This piece closes the rear of a robot arm's shoulder actuator, carries the arm's idler bearing and ties the actuator to the turntable below; 300 are needed a year. Measured back from its joint with the 57 mm case, the 50 mm stator reaches 1.7 mm, the 46.8 mm winding 5.7, a 47 x 1.2 mm driver board has its underside at 8.6 (three M2 screws at 15.5 mm radius, one of them toward the plug; solder joints stand 1 mm out under it, at 21 mm radius and 60, 180, 220, 240 and 300 degrees anticlockwise from the plug, seen into the cap, and under the plug's socket at 31.3 mm), and the bearing, bore 17, lies from 12 to 16. The case has M2 threads every 30 degrees on a 53.5 mm circle, except at the plug, and two 2 mm dowels, which stand out 4 mm, at 105 and 255 degrees from it; the plug reaches 33.9 mm out, 45 degrees below level. The turntable's face lies at 8.0, with M4 threads 37.5 mm below the axis and 4, 12.5 and 21 mm toward the plug's side. That joint takes 610 N sideways; a front bracket holds the motor's torque. The board's heat must get out here.

Bearing seat, board room and cheek must agree with one another, so I mill them as one piece, in 7075-T6 for the loaded cheek. The cap is 11.5 mm high with a 2.3 mm floor. Three posts hold the board 0.6 mm off that floor, a gap for a thermal pad, and pockets clear its solder joints. A hood follows the plug outward.

The cheek is 3.5 mm thick, which is the distance from the cap's back at 11.5 to the turntable's face at 8.0, so its outside stays flush. It is 25 mm wide and leaves 1.75 mm beside the outer M4 holes. The 610 N is 203 N a screw.

All eleven case threads are used, because this cap passes arm loads into the case. Their heads sink 2.2 mm. The stub has a 19 mm collar, 0.5 high, which touches only the bearing's inner ring, then a 16.98 mm seat with a lead-in.

The model, in CadQuery:

```python
"""Shoulder cap. J2's idler cap. Its stay and the shoulder bracket hold the case at both ends.

The joint with the case lies at z = -36.5, the cap's back points to -z, and the plug lies on +x.
J1, J2 and J3 are the arm's base, shoulder and elbow joints.
"""

import math
import cadquery as cq

SHOULDER_X, SHOULDER_Z = -20, 112
CLEARANCE = {2: 2.2, 2.5: 2.9, 3: 3.4, 4: 4.5}
LEAD_IN = 0.3
SLIP = 0.02
CASE_D, SHORT_CASE = 57, 48
SECOND_STAGE = 11  # J1 to J3 are so much longer
MOUNT_T = 5
CAP_H, CAP_FLOOR, CAP_BORE = 11.5, 2.3, 48
CAP_SCREW_R, CAP_NOTCH, CAP_SINK = 26.75, 4.2, 2.2
CAP_PIN_D, CAP_PINS, CAP_PIN_OUT = 2, (105, 255), 4  # two dowels guide the cap before the winding's pins reach the board
HOOD_W, HOOD_R, HOOD_WALL = 16, 35.2, 1
PLUG_W = 13.6
PLUG_T = 5.2
PLUG_R = 31.3
TAIL_ROOM = 1.3
TAIL_ROOM_D = 4.8
FLANGE_H = 6
STATOR_D = 50
WINDING_OD = 46.8
WINDING_ROOM, STACK_PLAY = WINDING_OD + 2, 0.3  # the cap clears the stator and bears on the housing
BOARD_T = 1.2
BOARD_LIFT = 0.6
BOARD_SCREW_R = 15.5
BOARD_POST_D = 5
REST_R, REST_D = 27, 3  # bears the board beside its socket
PHASES, THERMISTOR, TERMINAL_R = (60, 180, 300), (220, 240), 21  # the winding's pins, which plug into the board
IDLER_D = 17
IDLER_B = 4
IDLER_COLLAR_D = 19
IDLER_LIP = 0.5
Z_STACK = -38.2  # its back
Z_CAP = CAP_H - SHORT_CASE
Z_FLOOR = CAP_FLOOR - SHORT_CASE
Z_BOARD = Z_FLOOR + BOARD_LIFT
PLATE_T = 8
FOOT_SINK = 1
TABLE_W = 28.5
LEDGE = 3.5
TABLE_SCREW_Z = 74.5
STAY_FRONT, STAY_BACK, STAY_SCREWS = -20, 5, (-16, -7.5, 1)  # J2's cap reaches down over the turntable's far face, as a second cheek
J2_PLUG = 315
FORK = 33
BIG_FACE = FLANGE_H - FORK


def heading(angle):
    """A direction in a link's xz plane."""
    return (math.cos(math.radians(angle)), 0, math.sin(math.radians(angle)))


def circle_of(radius, angles):
    return [(radius * math.cos(math.radians(a)), radius * math.sin(math.radians(a))) for a in angles]


J1_TOP = PLATE_T - FOOT_SINK + SHORT_CASE + SECOND_STAGE
TABLE_Z = J1_TOP + FLANGE_H - MOUNT_T
FOOT_SEATS = (30, 300, 11)  # start, sweep and count; the caps that carry the arm, J1's and J2's, have eleven screws, the others five
CAP_PIN_SEATS = circle_of(CAP_SCREW_R, CAP_PINS)
TERMINAL_SEATS = circle_of(TERMINAL_R, PHASES + THERMISTOR)
BOARD_SEATS = circle_of(BOARD_SCREW_R, (0, 120, 240))
STAY_T = BIG_FACE + SHORT_CASE + SECOND_STAGE - TABLE_W
IDLER_GAP = FORK - IDLER_LIP - BIG_FACE - SHORT_CASE - SECOND_STAGE


def level(z):
    return cq.Workplane("XY", origin=(0, 0, z))


def hooded(d, width, reach, corner, z, height):
    """A disc with the plug's tongue on +x."""
    tongue = (
        cq.Workplane("XY", origin=(reach / 2, 0, z))
        .rect(reach, width)
        .extrude(height)
        .edges("|Z")
        .fillet(corner)
    )
    return level(z).circle(d / 2).extrude(height).union(tongue)


def idler_stub():
    collar = -SHORT_CASE - IDLER_GAP
    r = (IDLER_D - 0.02) / 2
    return (
        cq.Workplane("XZ")
        .polyline([
            (0, -SHORT_CASE),
            (IDLER_COLLAR_D / 2, -SHORT_CASE),
            (IDLER_COLLAR_D / 2, collar),
            (r, collar),
            (r, collar - IDLER_B + LEAD_IN),
            (r - LEAD_IN, collar - IDLER_B),
            (0, collar - IDLER_B),
        ])
        .close()
        .revolve(360, (0, 0), (0, 1))
    )


own = cq.Plane(
    origin=(SHOULDER_X, BIG_FACE + SECOND_STAGE, SHOULDER_Z),
    xDir=heading(J2_PLUG),
    normal=(0, -1, 0),
)


def on_cap(x, z):
    """A point of the arm's xz plane, in the cap's xy plane."""
    return own.toLocalCoords(cq.Vector(x, 0, z)).toTuple()[:2]


corners = [(STAY_FRONT, TABLE_Z + LEDGE), (STAY_BACK, TABLE_Z + LEDGE), (STAY_BACK, SHOULDER_Z), (STAY_FRONT, SHOULDER_Z)]

# the stay, blended into the cap's round back
root = circle_of(CASE_D / 2, [J2_PLUG])[0]
stay = (
    level(-SHORT_CASE)
    .circle(CASE_D / 2)
    .extrude(STAY_T)
    .union(level(-SHORT_CASE).polyline([on_cap(x, z) for x, z in corners]).close().extrude(STAY_T))
    .edges("|Z")
    .edges(cq.selectors.NearestToPointSelector((*root, -SHORT_CASE + STAY_T / 2)))
    .fillet(3.2)
)

# the cap, with its hood
cap = (
    hooded(CASE_D, HOOD_W, HOOD_R, 1.5, -SHORT_CASE, CAP_H)
    .edges("|Z")
    .filter(lambda e: abs(math.hypot(e.Center().x, e.Center().y) - CASE_D / 2) < 1e-3 and abs(e.Center().y) > 1)
    .fillet(1.6)
)

# stator room, and board room with its posts
part = (
    cap.union(stay)
    .cut(hooded(CAP_BORE, HOOD_W - 2 * HOOD_WALL, HOOD_R - HOOD_WALL, 1.6, Z_FLOOR, CAP_H))
    .cut(level(Z_CAP).circle((STATOR_D + STACK_PLAY) / 2).extrude(-(Z_CAP - Z_STACK + STACK_PLAY)))
    .cut(level(Z_CAP).circle(WINDING_ROOM / 2).extrude(-(Z_CAP - Z_BOARD - BOARD_T)))
    .union(level(Z_FLOOR).pushPoints(BOARD_SEATS).circle(BOARD_POST_D / 2).extrude(BOARD_LIFT))
    .union(level(Z_FLOOR).pushPoints([(REST_R, 0)]).circle(REST_D / 2).extrude(BOARD_LIFT))
)

# pockets under the solder joints
tails = (
    cq.Workplane("XY", origin=(PLUG_R, 0, Z_FLOOR))
    .rect(PLUG_T, PLUG_W - 0.4)
    .extrude(-TAIL_ROOM)
    .edges("|Z")
    .fillet(1.6)
)
part = part.cut(level(Z_FLOOR).pushPoints(TERMINAL_SEATS).circle(TAIL_ROOM_D / 2).extrude(-TAIL_ROOM)).cut(tails)

# screw holes, and blind holes for the dowels, drilled a little deeper
pin_hole = CAP_PIN_D + SLIP
part = (
    part.copyWorkplane(level(Z_BOARD))
    .pushPoints(BOARD_SEATS)
    .hole(2, BOARD_LIFT + CAP_FLOOR)
    .copyWorkplane(level(Z_CAP))
    .polarArray(CAP_SCREW_R, *FOOT_SEATS)
    .hole(CLEARANCE[2], CAP_H)
    .copyWorkplane(level(Z_CAP))
    .pushPoints(CAP_PIN_SEATS)
    .cskHole(pin_hole, CAP_PIN_D + 2 * LEAD_IN, 90, CAP_PIN_OUT + 0.5)
    .copyWorkplane(level(Z_CAP))
    .pushPoints(CAP_PIN_SEATS)
    .hole(round(pin_hole - 0.2, 1), CAP_PIN_OUT + 1)
)

# the screws' pockets
part = part.cut(
    level(-SHORT_CASE)
    .polarArray(CAP_SCREW_R + 1, *FOOT_SEATS)
    .slot2D(2 + CAP_NOTCH, CAP_NOTCH)
    .extrude(CAP_SINK)
)

result = (
    part.union(idler_stub())
    .copyWorkplane(level(-SHORT_CASE + STAY_T))
    .pushPoints([on_cap(x, TABLE_SCREW_Z) for x in STAY_SCREWS])
    .hole(CLEARANCE[4], STAY_T)
)
```
